The forearm of this toy robot is a hollow shell in two halves; yours is the outer one, on the right arm. It carries the elbow's pin and half of the wrist's bearing.

Measure from the elbow's axis, at the plane where the halves meet.
- Elbow link: an eye 8.6 mm wide, centred on the plane, radius 8.2, hole 5.55 mm at its narrowest. An O-ring of 5.5 mm bore and 1.5 mm cord goes between it and your half. An 8 mm peg rises from the eye; the elbow must stop when the peg is in line with the forearm and when it points 90° forward.
- Wrist pin: 7 mm, at the forearm's end 35.5 mm down, with a 9.2 mm flange whose underside is 2.3 mm above that end. It turns ±90°: a tab on the flange, which reaches 5.9 mm from the pin's axis, swings through your half and meets stops in the inner half. An O-ring of 5.5 mm bore and 1 mm cord lies in a groove of the pin, 1.1 mm above the forearm's end, and rubs in the bearing so that the hand stays where it is set.
- Inner half: 2.3 mm screws on the elbow's axis and 25.1 mm below it.

Worst load is 10 N at the fingertips, 73 mm below the elbow. Yearly need: 100,000.

Two bearings have to close round parts that cannot be threaded in, so the shell is split along its length. I mould this half in ABS with a 1.6 mm wall, and its posts and ledges point at the inner half.

The elbow's pin is a post, 5.25 mm at its tip, that passes through the whole eye; the upper screw cuts its thread in it and ties the halves together at the point of load. The cheek round the post is 5.5 mm from the joint plane, 1.2 mm off the eye, so the O-ring is squeezed and presses the eye to the far side.

The eye turns in the hollow of the shell, 0.6 mm clear of the nearest wall. The opening for its peg ends in two flat faces, 4 mm behind and 4 mm below the axis. The 8 mm peg lies against one when the arm is straight and against the other at 90°.

At the wrist, a ledge with half of a 7.2 mm bore holds the pin's flange from below, and the bore squeezes the pin's O-ring by 15%. A raised oval pad, 12 × 21.5 mm, decorates the outside. Solid, it would be 3.3 to 3.8 mm thick with the wall, over twice the 1.6 mm elsewhere, and would sink where everyone sees it. So it is cored from the inside by a round-ended pocket 9 mm wide, from 5 to 16 mm below the elbow's axis, with its floor 10.1 mm from the joint plane; that leaves 1.6 mm. Over and beside the elbow's post, and in a narrow rim round the pocket, the plastic stays more than 3 mm thick, and it will still sink there. The pad's face is grained in the mould to disguise that, and the first mouldings must show whether it is enough.

The model, in build123d:

```python
"""Right outer forearm."""

import math
from functools import cache
from itertools import chain, pairwise
from statistics import fmean
from build123d import *

SIDE = Plane.YZ  # u = y, v = z, levels toward the left
WALL, DRAFT, PIN_DRAFT, LEAST_DRAFT = 1.6, 1.2, 0.7, 0.55
RING_PLAY = 0.2
HINGE_RING_GAP = 1.2
PILOT_D = 1.8
PILOT_DEPTH = 19.5
BOSS_D = 5
TUBE_D = 7.2
SPIGOT_D = 3.8
SPIGOT = 0.8
FOREARM = 35.5
PIVOT_D = 5.4
SWIVEL_D = 8
WRIST_D = 7
PEG_SEAT = 2.2
PEG_FLANGE_T = 3
LOWER = [(-FOREARM - 1, 7.8, 7.8, 7.6), (-FOREARM + 3.5, 8.2, 8.8, 7.5), (-14, 9.8, 10.6, 6.5), (0, 10.1, 10.4, 6), (14, 9, 9.8, 5.5)]  # level, half width, half depth, radius
LOWER_TOP = [(-15, -FOREARM, 1), (15, -FOREARM, 1), (15, -2, 3), (6, 11.2, 6), (-15, 3.2, 1)]
LOWER_SCREWS, PAD, PAD_Z, ELBOW_R, ELBOW_W = [(0, 0), (0, -FOREARM + 10.4)], (12, 21.5), -7, 8.2, 4.3


def both(half):
    """A whole outline from its right half."""
    return [*half, *((-u, v, r) for u, v, r in reversed(half))]


def ridged(front, back, half):
    """The same with a ridge at each end of its middle line, where the seam runs."""
    return [(0, front, 0), *half, (0, back, 0), *both(half)[len(half):]]


def outline(corners, level=0):
    """A closed spline round corners (u, v, radius), listed anticlockwise."""
    poles = []
    for a, b in zip(corners, [*corners[1:], corners[0]]):
        p, q = Vector(a[0], a[1], level), Vector(b[0], b[1], level)
        run = (q - p).length
        room = min(1, 0.92 * run / (a[2] + b[2]) / 0.55)
        near, far = 0.55 * a[2] * room / run, 0.55 * b[2] * room / run
        free = 1 - near - far
        poles += [p + (q - p) * t for t in (near, near + min(1.5 * near, free / 3), 1 - far - min(1.5 * far, free / 3), 1 - far)]
    edges = []
    for first, last in pairwise(4 * round(k * len(corners) / 4) + 1 for k in range(5)):  # in quarters, which meet without a crease
        a, b, *between, c, d = (poles[k % len(poles)] for k in range(first - 1, last + 2))
        run = [(a + b * 4 + between[0]) / 6, (b * 2 + between[0]) / 3, *between, (c * 2 + between[-1]) / 3, (between[-1] + c * 4 + d) / 6]
        edges.append(Edge.make_bspline(run, [first] * 3 + list(range(first, last + 1)) + [last] * 3, 3))
    return Wire(edges)


def filleted(corners, level=0):
    """The same outline in straight lines and arcs, for bodies with creases."""
    points = [Vector(u, v, level) for u, v, _ in corners]
    sides = [q - p for p, q in pairwise([*points, points[0]])]
    turns = [sides[k - 1].get_angle(sides[k]) for k in range(len(sides))]
    wanted = [corner[2] * tan(turn / 2) for corner, turn in zip(corners, turns)]
    fits = [min(1, 0.97 * side.length / (a + b or 1e-6)) for side, (a, b) in zip(sides, pairwise([*wanted, wanted[0]]))]
    arcs = []
    for k, p in enumerate(points):
        back = wanted[k] * min(fits[k - 1], fits[k])
        arcs.append((p - sides[k - 1].normalized() * back, sides[k - 1], p + sides[k].normalized() * back) if corners[k][2] else (p, None, p))
    edges = []
    for (start, way, end), following in pairwise([*arcs, arcs[0]]):
        if way is not None:
            edges.append(Edge.make_tangent_arc(start, way, end))
        edges.append(Edge.make_line(end, following[0]))
    return Wire(edges)


def normals(corners):
    return [Vector(b[1] - a[1], a[0] - b[0]).normalized() for a, b in zip(corners, [*corners[1:], corners[0]])]


def inset(corners, by):
    """The outline with its sides moved inward: by one distance, or by one for each side."""
    by = by if isinstance(by, list) else [by] * len(corners)
    out, ways = [], normals(corners)
    for k, (u, v, r) in enumerate(corners):
        a, b, mean = ways[k - 1], ways[k], (by[k - 1] + by[k]) / 2
        step = (a + b) * (mean / (1 + a.dot(b))) + (b - a) * ((by[k] - by[k - 1]) / 2 / max(1 - a.dot(b), 0.25))
        out.append((u - step.X, v - step.Y, r and max(r - mean * a.cross(b).Z, 0.4)))
    return out


def hollowed(rows, wall, shut):
    """The rows of the room behind a wall. The first row stays open unless it is shut."""
    out, last = [], len(rows) - 1
    for k, (level, corners) in enumerate(rows):
        (low, below), (high, above) = rows[max(k - 1, 0)], rows[min(k + 1, last)]
        gain = [Vector(b[0] - a[0], b[1] - a[1]) for a, b in zip(below, above)]
        leans = [math.atan2(-way.dot(gain[i] + gain[(i + 1) % len(gain)]) / 2, high - low) for i, way in enumerate(normals(corners))]
        drop = wall * sum(map(math.sin, leans)) / len(leans)
        drop = {0: -wall, last: wall}.get(k, drop)
        sides = [wall * min(max((1 - drop / wall * math.sin(a)) / math.cos(a), 0.3), 2.5) for a in leans]
        out.append((level - drop, inset(corners, sides)) if k or shut else (level, inset(corners, wall)))
    return out


def flowing(rows):
    """More rows, on curves that pass through the given ones and never overshoot them; they lie closest at the ends."""
    flat = [(level, *chain(*corners)) for level, corners in rows]
    steps = [math.hypot(b[0] - a[0], fmean(math.dist(p[:2], q[:2]) for p, q in zip(a[1], b[1]))) for a, b in pairwise(rows)]
    rates = [[(v - u) / h for u, v in zip(a, b)] for (a, b), h in zip(pairwise(flat), steps)]
    slopes = [rates[0], *([2 * p * q / (p + q) if p * q > 0 else 0 for p, q in zip(a, b)] for a, b in pairwise(rates)), rates[-1]]
    out = [rows[0]]
    for k, h in enumerate(steps):
        count = 8 if k in (0, len(steps) - 1) else max(2, round(h / 4))
        for t in ((i + 1) / count for i in range(count)):
            r = [(1 + 2 * t) * (1 - t) ** 2 * a + t * (1 - t) ** 2 * h * p + t * t * (3 - 2 * t) * b + t * t * (t - 1) * h * q
                 for a, b, p, q in zip(flat[k], flat[k + 1], slopes[k], slopes[k + 1])]
            out.append((r[0], list(zip(r[1::3], r[2::3], r[3::3]))))
    return out


def body(rows, wall=0, at=Plane.XY, shut=True, creased=False):
    """A loft through rows (level, corners), or with wall the room inside it."""
    rows = hollowed(rows, wall, shut) if wall else rows
    if creased:
        return at * Solid.make_loft([filleted(corners, level) for level, corners in rows], ruled=True)
    return at * Solid.make_loft([outline(corners, level) for level, corners in flowing(rows)])


def pad(corners, low, high, at=Plane.XY, draft=DRAFT):
    """A rounded outline raised from low to high, and narrowing that way."""
    if not draft:
        return at * Solid.extrude(Face(filleted(corners, low)), (0, 0, high - low))
    return body([(low, corners), (high, inset(corners, abs(high - low) * tan(draft)))], at=at, creased=True)


def slab(points, low, high, at=Plane.XY, draft=0):
    """The same with sharp corners."""
    return pad([(u, v, 0) for u, v in points], low, high, at, draft)


def rib(u0, u1, v0, v1, low, high, at=Plane.XY, draft=DRAFT):
    """A block that has these sizes at high, and widens toward its root at low."""
    return slab([(u0, v0), (u1, v0), (u1, v1), (u0, v1)], high, low, at, -draft)


def turned(profile, at=Plane.XY, spot=(0, 0)):
    """A profile of (radius, level) revolved about the plane's normal through spot."""
    face = Face(Wire.make_polygon([(r, 0, z) for r, z in profile]))
    return at * Pos(*spot) * Rot(0, 0, 37) * Solid.revolve(face, 360, Axis.Z)


def post(d, low, high, at=Plane.XY, spot=(0, 0), draft=PIN_DRAFT, lead=0):
    """A round post or hole, d across at high, which widens toward low; lead chamfers its tip."""
    tip = [(d / 2, high - math.copysign(lead, high - low)), (d / 2 - lead, high)] if lead else [(d / 2, high)]
    return turned([(0, low), (d / 2 + abs(high - low) * tan(draft), low), *tip, (0, high)], at, spot)


def slot(span, r, level, spot=(0, 0), turn=0):
    """A round-ended outline with its centres span apart."""
    a = span / 2
    return Pos(*spot, level) * Rot(0, 0, turn) * Wire([Edge.make_line((-a, -r), (a, -r)), Edge.make_three_point_arc((a, -r), (a + r, 0), (a, r)),
                                                      Edge.make_line((a, r), (-a, r)), Edge.make_three_point_arc((-a, r), (-a - r, 0), (-a, -r))])


def oval(width, height, low, high, at=Plane.XY, spot=(0, 0), draft=DRAFT, turn=0):
    """A round-ended bar that has these sizes at high, and widens toward low."""
    rings = ((low, abs(high - low) * tan(draft)), (high, 0))
    return at * Solid.make_loft([slot(abs(width - height), min(width, height) / 2 + more, level, spot, turn + 90 * (height > width)) for level, more in rings], ruled=True)


def tan(degrees):
    return math.tan(math.radians(degrees))


def boss(at, spot, far, seam=0, d=BOSS_D):
    """The post that takes a screw's thread; it stands from the wall at far to the seam."""
    return post(d, far, seam, at, spot)


def spigot(at, spot, far, seam=0):
    """The boss's tip, which reaches past the seam and locates the other half."""
    way = math.copysign(1, far - seam)
    return post(SPIGOT_D, seam + way, seam - way * SPIGOT, at, spot, lead=0.3)


def bore(d, mouth, end, at=Plane.XY, spot=(0, 0)):
    """A cored hole, d across at its mouth, with the least draft."""
    return post(d, end, mouth, at, spot, -LEAST_DRAFT)


def pilot(at, spot, far, seam=0):
    """It goes on past the screw's tip and cores the post down to the wall, as far as a core pin can reach."""
    way = math.copysign(1, far - seam)
    return bore(PILOT_D + 0.05, seam - way, seam + way * min(abs(far - seam), PILOT_DEPTH), at, spot)


def peg_bearing(floor):
    """The levels between which a peg's flange turns, above the limb's end at floor."""
    return floor + PEG_SEAT, floor + PEG_SEAT + PEG_FLANGE_T + 0.4


@cache
def lower_body(wall=0):
    """The forearm's +x half; with wall, the room inside it."""
    rows = [(z, ridged(-d - 0.1, d + 0.1, [(w, -d, r), (w, d, r)])) for z, w, d, r in LOWER]
    with BuildPart() as lower:
        add(body(rows, wall, creased=True))
        add(pad(inset(LOWER_TOP, wall), 0, 15, SIDE, draft=3), mode=Mode.INTERSECT)
    return lower.part


def elbow_fork(more=0):
    """Its two faces stop the link's peg when the arm is straight and when it is bent square."""
    stop = SWIVEL_D / 2 + more
    return [slab([(-15, -stop), (stop, -stop), (stop, 15), (-15, 15)], ELBOW_W + more, -1, SIDE, -LEAST_DRAFT), post(2 * (ELBOW_R + more) + 0.4, -1, ELBOW_W + more, SIDE)]


def lower_half(posts, cheek):
    seat = peg_bearing(-FOREARM)[0]
    with BuildPart() as half:
        add(lower_body())
        add(lower_body(WALL).cut(*posts, rib(-15, 15, -50, seat - 0.1, 12, 0, SIDE, LEAST_DRAFT), post(TUBE_D + 1.4, 12, cheek, SIDE)), mode=Mode.SUBTRACT)
        add([*elbow_fork(), post(WRIST_D + RING_PLAY, -50, seat + 1, draft=0)], mode=Mode.SUBTRACT)
    return half.part


@cache
def make_left_outer_forearm():
    width, length = PAD
    with BuildPart() as half:
        add(lower_half([boss(SIDE, LOWER_SCREWS[1], 12)], ELBOW_W + HINGE_RING_GAP))
        add(oval(width + 1.6, length + 1.6, 7.5, 10.7, SIDE, (0, PAD_Z), draft=8) - lower_body(WALL / 2))
        add(oval(width, length, 10.5, 11.7, SIDE, (0, PAD_Z), draft=15))  # the mould gives its face a grain, which disguises sink marks
        add(oval(9, 11, 7, 11.7 - WALL, SIDE, (0, -10.5)), mode=Mode.SUBTRACT)  # cores the pad, and ends short of the elbow's post
        add([post(PIVOT_D - 0.15, ELBOW_W + 2, -ELBOW_W, SIDE, lead=0.3), spigot(SIDE, LOWER_SCREWS[1], 12)])
        add([pilot(SIDE, LOWER_SCREWS[0], 9.5, -ELBOW_W), pilot(SIDE, LOWER_SCREWS[1], 7.4)], mode=Mode.SUBTRACT)
    return half.part


piece = make_left_outer_forearm()

result = mirror(piece, Plane.YZ)
```
